- Side wall of a rotary mower's cutter housing. It stops stones thrown at up to 85 m/s.
- Datum: the cutter's axis at the underside of the deck plate; x to the rear.
- The front guard's outer face is at x -325. Beside the guard the deck plate's front edge is at x -323, and its sides are at y ±283. Both front corners are cut off, by 65 mm along x and 67 mm along y.
- A front guard covers the front up to 148 mm from the middle.
- A rear wall takes over at x 150.
- The knives sweep a radius of 270 mm, with their edges 84.5 mm down. At the lowest cut those edges are 17 mm above the ground.
- One wall is needed on each side: 600 a year.
- Wet grass and grit scour it.

A stone leaves the knives almost level, so the wall must reach below their edges without touching the ground. At 90 mm high it ends 5.5 mm below them and still clears the ground by 11 mm at the lowest cut.

It is a 3 mm S235 strip, laser-cut and bent twice by about 45° to follow the deck's cut corner. It starts 1 mm beside the front guard, runs round the corner and meets the rear wall at x 150. Along the side its inner face is 279.5 mm from the axis, 9.5 mm outside the knives.

The strip has no holes and is the same above and below its middle. Turned over, it fits the other side, so there is one part to cut and stock. It is welded under the deck plate, and its bends stiffen it between the seams.

The model, in build123d:

```python
"""Deck skirt. The wall on one side of the cutter; turned over, it is the other.

The origin is on the cutter's axis at half the wall's height, 45 below the underside of the deck plate.
"""

import math
from build123d import *

DECK_T = 4
SKIRT_T = 3
SKIRT_BEND = 3
SKIRT_HIGH = 90
DECK_FRONT = -325
DECK_HALF = 283
DECK_CORNER = 68
SKIRT_SEAM = 150  # where the skirts meet the rear wall
FLAP_WIDE = 146


def sin(angle):
    return math.sin(math.radians(angle))


def cos(angle):
    return math.cos(math.radians(angle))


def step(start, length, angle):
    """The point that lies so far from start, in that direction."""
    return start[0] + length * cos(angle), start[1] + length * sin(angle)


def bearing_of(a, b):
    return math.degrees(math.atan2(b[1] - a[1], b[0] - a[0]))


SKIRT_PATH = [(DECK_FRONT + DECK_T, FLAP_WIDE + 3), (DECK_FRONT + DECK_T, DECK_HALF - DECK_CORNER), (DECK_FRONT + DECK_CORNER, DECK_HALF - 2), (SKIRT_SEAM, DECK_HALF - 2)]


def folded(points, thickness, bend):
    """The section of a sheet whose middle follows points, with that inner bend radius."""
    ways, r = [bearing_of(a, b) for a, b in zip(points, points[1:])], bend + thickness / 2
    with BuildSketch(mode=Mode.PRIVATE) as section:
        with BuildLine():
            for side in (-thickness / 2, thickness / 2):
                here = step(points[0], side, ways[0] + 90)
                for corner, arrive, leave in zip(points[1:], ways, ways[1:]):
                    turn = (leave - arrive + 180) % 360 - 180
                    hand = math.copysign(1, turn)
                    centre = step(corner, r / cos(turn / 2), arrive + turn / 2 + 90 * hand)
                    arc = [step(centre, r - hand * side, arrive + turn * f - 90 * hand) for f in (0, 0.5, 1)]
                    Line(here, arc[0])
                    ThreePointArc(*arc)
                    here = arc[-1]
                Line(here, step(points[-1], side, ways[-1] + 90))
            for end, way in ((points[0], ways[0]), (points[-1], ways[-1])):
                Line(step(end, thickness / 2, way - 90), step(end, thickness / 2, way + 90))
        make_face()
    return section.sketch


with BuildPart() as skirt:
    with BuildSketch():
        add(folded(SKIRT_PATH, SKIRT_T, SKIRT_BEND))
    extrude(amount=SKIRT_HIGH / 2, both=True)

result = skirt.part
```
